Near each end of a transfer cart's track, a fixed target must trip an inductive switch that passes overhead, from 600 mm before the cart meets its buffers until they are squeezed by 76 mm. Measured from the inner face of the rail's web and the top of its head, the switch's 30 mm face passes 86 mm inward and 53 mm up, with 5 mm of sway either way and a range of 15 mm. The web has two 11 mm holes for M10 bolts, 500 mm apart and 52 mm below the head; their middle lies 350 mm beyond the point where switching must begin. Spacers hold the target's near face 66 mm from the web, clear of the wheel flanges. The floor is flush with the head but open beside the web. The hall is dusty, and people walk there. 120 are needed a year.

The switch needs steel under it for 600 + 76 = 676 mm, so the flag is 700 mm long and centred on the rail's holes. Its top is a 40 mm strip: the 30 mm sensing face plus 5 mm of sway each way. The strip lies 45 mm above the rail head, which leaves an 8 mm gap, about half the switch's range.

One fold joins the strip to an upright that reaches 70 mm below the head, past the bolts. An angle in one piece needs no weld and is stiff along its length. I cut it by laser from 4 mm S235, which the switch senses well, and fold it at a 4 mm inside radius. Two 11 mm holes take the M10 bolts. The cut edges stand where a foot or hand may meet them, so they are broken by 0.4 mm, and the flag is painted.

The flag is still a hazard: its strip stands 45 mm above the floor, where a foot can catch it. The switch's range would let it sink to 38 mm at best, so it stays a thing to trip over. Square free corners could also cut whoever trips, so I round the two to 10 mm. That takes 21 mm2 off each, 3% of the switch's 707 mm2 face, and leaves the switching as it is. The paint is yellow with black stripes, on the strip and the upright, so that the flag shows from both sides of the rail. The stripes are to be kept free of dust.

The part in FreeCAD (millimetres):

```python
"""Limit flag.

y runs along the rail from the flag's middle, and z counts from the top of the rail's head.
x = 0 is the face on the spacers, 66 mm from the web; the strip reaches toward -x, away from the rail.
It is painted yellow with black stripes, as it stands above a floor where people walk.
"""

import math
import FreeCAD as App
import Part
from FreeCAD import Vector

EDGE_BREAK = 0.4  # on the cut edges that a hand meets
CORNER_R = 10  # on the strip's two free corners, which a foot can meet
FLAG_L = 700
FLAG_W = 40
FLAG_T = 4
FLAG_Z = (-70, 45)
FLAG_BOLTS = 500
FLAG_BOLT_Z = -52
CLEARANCE = {3: 3.4, 4: 4.5, 5: 5.5, 6: 6.6, 8: 9, 10: 11, 12: 13.5, 16: 17.5}


def polar(radius, angle):
    return radius * math.cos(math.radians(angle)), radius * math.sin(math.radians(angle))


def folded(width, bottom, top, t, r):
    """Section in XZ of a bent sheet: x = 0 and z = top are its outer faces, r is the inside radius."""
    bend_x, bend_z = -t - r, top - t - r

    def point(x, z):
        return Vector(x, 0, z)

    def bend(radius):
        start, middle, end = [
            point(bend_x + dx, bend_z + dz) for dx, dz in (polar(radius, angle) for angle in (0, 45, 90))
        ]
        return Part.Arc(start, middle, end).toShape()

    edges = [
        Part.makeLine(point(0, bottom), point(0, bend_z)),
        bend(r + t),
        Part.makeLine(point(bend_x, top), point(-width, top)),
        Part.makeLine(point(-width, top), point(-width, top - t)),
        Part.makeLine(point(-width, top - t), point(bend_x, top - t)),
        bend(r),
        Part.makeLine(point(-t, bend_z), point(-t, bottom)),
        Part.makeLine(point(-t, bottom), point(0, bottom)),
    ]
    return Part.Face(Part.Wire(edges))


def broad_faces(sheet, t):
    """The two sides of a sheet of thickness t."""
    return [face for face in sheet.Faces if 2 * face.Area > t * sum(edge.Length for edge in face.Edges)]


def cut_edges(sheet, t):
    """Where the sides of a sheet meet its cut faces."""
    sides = broad_faces(sheet, t)
    cut = [edge for face in sheet.Faces if not any(face.isSame(side) for side in sides) for edge in face.Edges]
    return [edge for side in sides for edge in side.Edges if any(edge.isSame(other) for other in cut)]


FLAG_HOLES = [(side * FLAG_BOLTS / 2, FLAG_BOLT_Z) for side in (-1, 1)]

section = folded(FLAG_W, FLAG_Z[0], FLAG_Z[1], FLAG_T, FLAG_T)
section.translate(Vector(0, -FLAG_L / 2, 0))
flag = section.extrude(Vector(0, FLAG_L, 0))

corners = [
    edge for edge in flag.Edges
    if abs(edge.CenterOfMass.x + FLAG_W) < 1e-3 and abs(edge.Length - FLAG_T) < 1e-3
]
flag = flag.makeFillet(CORNER_R, corners)
flag = flag.makeChamfer(EDGE_BREAK, cut_edges(flag, FLAG_T))

for y, z in FLAG_HOLES:
    flag = flag.cut(
        Part.makeCylinder(CLEARANCE[10] / 2, FLAG_T + 2, Vector(-FLAG_T - 1, y, z), Vector(1, 0, 0))
    )

result = flag
Part.show(result)
```
